Design the removable cover round the nose of a warehouse vehicle. A fitter takes it off, forward, to reach a motor and a brake. Heights are from the floor, distances back from the nose's outer face.

It sits flush under a lid that is 510 wide and 365 long, with corners cut 70 x 70 and rounded 25; the lid's underside is at 357. Inside, it rests on flanges 253 off centre and on a plate 2 behind the nose face. An M6 screw enters each flange at 342, height 157. Keep 15 clear of the floor.

In the nose: bumper screws M5, 50 off centre, height 66; its 11 mm plug, 75 left of the vehicle's centre, height 45; an M18 sensor on centre, height 127; two sonars 128 off centre, height 85, with faces 27 x 13 and beams of 34 by 10 degrees. In the left side: a snap-in charging socket, 16 x 46, at 145, height 190.

60 a year.

It has to slide off forward, so the shell is one open U with no top or floor, and nothing hooks behind the frame. A moulded cover would need a large tool for 60 a year. I use one 2 mm DC01 sheet, laser-cut flat, with its four corners rolled to 25 mm outside radius and then powder-coated.

It runs from 20 to 356.5 above the floor, which leaves a 0.5 mm seam under the lid. It weighs about 6 kg, so each side has an 88 x 22 hand slot to pull by.

The side screws pass 8 mm holes, which give an M6 screw 1 mm of play all round to take up errors in the bends; large washers cover them. The sonars look through 70 x 22 slots, well wider than their faces, so the sheet stays out of the beams. The charging socket's cut-out is 0.4 mm over its body. Edges are broken 0.3 mm for the fitter's hands.

The part in build123d (millimetres):

```python
"""Front shell. Slides off forward by its hand slots, which bares the lift's motor, the belt's tension screw and the brake release.

The origin lies on the floor, on the centre line, 460 behind the nose's outer face; the nose points to -x, so -y is the left side.
"""

from build123d import *

LEFT, RIGHT = SIDES = (-1, 1)
X, Y, Z = Vector(1, 0, 0), Vector(0, 1, 0), Vector(0, 0, 1)
CUT = Mode.SUBTRACT
ON_BASE = (Align.CENTER, Align.CENTER, Align.MIN)
CLEAR = {3: 3.4, 4: 4.5, 5: 5.5, 6: 6.6, 8: 9}
NOSE = -460
STEP = -95
HALF = 255
GROUND_GAP = 20
BOX_TOP = 360
NOSE_CUT = 70
CORNER_R = 25
SKIN, SEAM = 2, 0.5
EDGE_BREAK = 0.3  # on cut edges that a hand meets
HAND_SLOT = (88, 22)
BOX_SLOT = (-310, 78)
NOSE_SLOT, NOSE_SLOT_AT = (70, 22), (128, 85)
NOSE_EYE = 18
NOSE_EYE_Z = 127
SHELL_SCREW = (-118, 157)
CHARGE_AT, CHARGE_BODY = (-315, 190), (16, 46, 25)
BUMPER_SCREW = (50, 66)
BUMPER_LEAD = (75, 45)
LEAD_HOLE = 15
WALL_T = 3
LID_Z = BOX_TOP - WALL_T


def pegs(d, points, way, length, mode=Mode.ADD):
    with Locations([Plane(p, z_dir=way) for p in points]):
        Cylinder(d / 2, length, align=ON_BASE, mode=mode)


def holes(d, points, way, depth):
    pegs(d, points, way, depth, CUT)


def break_edges(sheet, t, size, only=lambda edge: True):
    """Chamfers the outline and the cut-outs of a sheet on both faces. A size of 0 leaves it as it comes off the laser."""
    if not size:
        return
    normals = {}
    for face in sheet.faces():
        for edge in face.edges().filter_by(lambda e: e.length > 1.2 * t and not e.is_closed):
            normals.setdefault(edge, []).append(face.normal_at(edge @ 0.5))
    chamfer([edge for edge, (a, b) in normals.items() if a.dot(b) < 0.9 and only(edge)], size)


def at_x(x, points):
    return [(x, y, z) for y, z in points]


def at_y(y, points):
    return [(x, y, z) for x, z in points]


def panes(size, points, plane=Plane.XY, radius=0):
    """Rectangles about the points, with round corners if a radius is given."""
    with BuildSketch(plane) as sketch:
        with Locations(points):
            RectangleRounded(*size[:2], radius) if radius else Rectangle(*size[:2])
    return sketch.sketch


def folded(path, t, r, plane=Plane.XY):
    """The section of a bent sheet that lies to the left of the path; r is the inside radius."""
    near = [Vector(p) for p in path]
    lefts = [Z.cross(b - a).normalized() for a, b in zip(near, near[1:])]
    corners = list(zip(near[1:], lefts, lefts[1:]))
    far = [near[0] + lefts[0] * t, *(p + (a + b) * t / (1 + a.dot(b)) for p, a, b in corners), near[-1] + lefts[-1] * t]
    inward = [a.cross(b).Z > 0 for _, a, b in corners]
    with BuildSketch(plane) as sketch:
        with BuildLine():
            FilletPolyline(near, radius=[r + t * left for left in inward])
            FilletPolyline(far, radius=[r + t * (not left) for left in inward])
            Line(near[0], far[0])
            Line(near[-1], far[-1])
        make_face()
    return sketch.sketch


def nose_path():
    side = [(STEP, HALF), (NOSE + NOSE_CUT, HALF), (NOSE, HALF - NOSE_CUT)]
    return side + [(x, -y) for x, y in side[::-1]]


BUMPER_SCREWS = [(side * BUMPER_SCREW[0], BUMPER_SCREW[1]) for side in SIDES]
edge = EDGE_BREAK

with BuildPart() as shell:
    extrude(folded(nose_path(), SKIN, CORNER_R - SKIN, Plane.XY.offset(GROUND_GAP)), LID_Z - SEAM - GROUND_GAP, dir=Z)
    extrude(panes(HAND_SLOT, [BOX_SLOT], Plane.XZ, 3), HALF, both=True, mode=CUT)
    extrude(panes((CHARGE_BODY[0] + 0.4, CHARGE_BODY[1] + 0.4), [CHARGE_AT], Plane.XZ), HALF, mode=CUT)
    extrude(panes(NOSE_SLOT, [(side * NOSE_SLOT_AT[0], NOSE_SLOT_AT[1]) for side in SIDES], Plane.YZ.offset(NOSE), 3), SKIN, mode=CUT)
    holes(NOSE_EYE + 0.4, [(NOSE, 0, NOSE_EYE_Z)], X, SKIN)
    holes(CLEAR[5], at_x(NOSE, BUMPER_SCREWS), X, SKIN)
    holes(LEAD_HOLE, [(NOSE, -BUMPER_LEAD[0], BUMPER_LEAD[1])], X, SKIN)
    holes(8, at_y(-HALF, [SHELL_SCREW]), Y, 2 * HALF)
    break_edges(shell.part, SKIN, edge)

result = shell.part
```
